- Carries and drives a planer's aluminium cutter drum at 15,400 rpm.
- Datum: the outer face of the belt-side bearing, positive toward the drum.
- Bearing 6200 (10 mm bore) from 0 to 9; bearing 698 (8 mm bore) from 127.5 to 133.5.
- Drum from 14 to 123. Its bore is 12.5 mm for the first 16 mm, 12.2 mm up to 92 mm deep, then 12.0 mm to the end. The shaft goes in from the belt side and must hold without turning.
- Pulley with a right-hand M10 thread, 16 mm long, which tightens against the bearing's inner ring. The belt runs at -10 and pulls with up to 240 N.
- Peak torque 2 N m, when a knife catches.
- The drum is balanced on this shaft, so the seats must run true.
- Yearly need: 30,000.

Torque and true running have to pass through one joint with the drum, so I use a press fit and no key, which would upset the balance. The shaft is turned from C45 bar, and its bearing seats are ground.

Two lands, each 15 mm long, are 0.04 mm larger than the drum's bores. One land alone needs 2,000 / (0.1 x π x 12.5² / 2 x 15) = 5.4 MPa of pressure to hold 2 N m. As the lands are stepped, the far one passes the near bore freely, and both begin to press within about 1 mm of each other. Between them the shaft is thinner and touches nothing.

A 14 mm collar fills the 5 mm between the large bearing and the drum and locates both. The bearing seats are 10.007 and 8.007 mm, a light press. Behind the M10 thread a 7.8 mm relief lets the pulley reach the bearing. It is the weakest section, and the belt bends it with 240 x 10.3 / 46.6 = 53 MPa.

The model, in CadQuery:

```python
"""Drum shaft, along z with the drum toward +z. The brief's datum, the outer face of the belt-side bearing, is at z = -72."""

import cadquery as cq

CIRCLE_D = 53.3
DRUM_L = 109
DRUM_X = -3.5
DRUM_SEATS = (12.5, 12)
LAND_L = 15
DRUM = (0, -CIRCLE_D / 2)
BEARING_X = -72
DRUM_BEARING_X = 55.5
SEAT_L = 9
DRUM_SEAT = (DRUM, DRUM_BEARING_X, 19, 6, -90)
JOURNAL_R, SMALL_JOURNAL_R = 10.007 / 2, 8.007 / 2  # k5 in the 6200 and 698 bearings
PULLEY_L = 16


def turned(*corners):
    """A solid about z, from its (radius, z) corners."""
    return cq.Workplane("XZ").polyline(corners).close().revolve(360, (0, 0, 0), (0, 1, 0))


DRUM_ENDS, LANDS = (DRUM_X - DRUM_L / 2, DRUM_X + DRUM_L / 2), [d + 0.04 for d in DRUM_SEATS]
SHAFT_ENDS = (BEARING_X - PULLEY_L + 1, DRUM_BEARING_X + DRUM_SEAT[3])


def shaft_profile():
    """From the threaded end: M10, relief, 6200 seat, collar, two press lands and the 698 seat."""
    (a, b), (tip, end), near, far, waist = DRUM_ENDS, SHAFT_ENDS, LANDS[0] / 2, LANDS[1] / 2, DRUM_SEATS[1] / 2 - 0.3
    return [
        (4, tip), (5, tip + 1), (5, BEARING_X - 3), (3.9, BEARING_X - 3), (3.9, BEARING_X + 0.3),
        (JOURNAL_R, BEARING_X + 0.3), (JOURNAL_R, BEARING_X + SEAT_L), (7, BEARING_X + SEAT_L), (7, a),
        (near, a), (near, a + LAND_L), (waist, a + LAND_L + 1), (waist, b - LAND_L - 2),
        (far, b - LAND_L - 1), (far, b - 1), (waist, b), (waist, DRUM_BEARING_X),
        (SMALL_JOURNAL_R, DRUM_BEARING_X), (SMALL_JOURNAL_R, end - 0.5), (3.5, end),
    ]


result = turned((0, SHAFT_ENDS[0]), *shaft_profile(), (0, SHAFT_ENDS[1]))
```
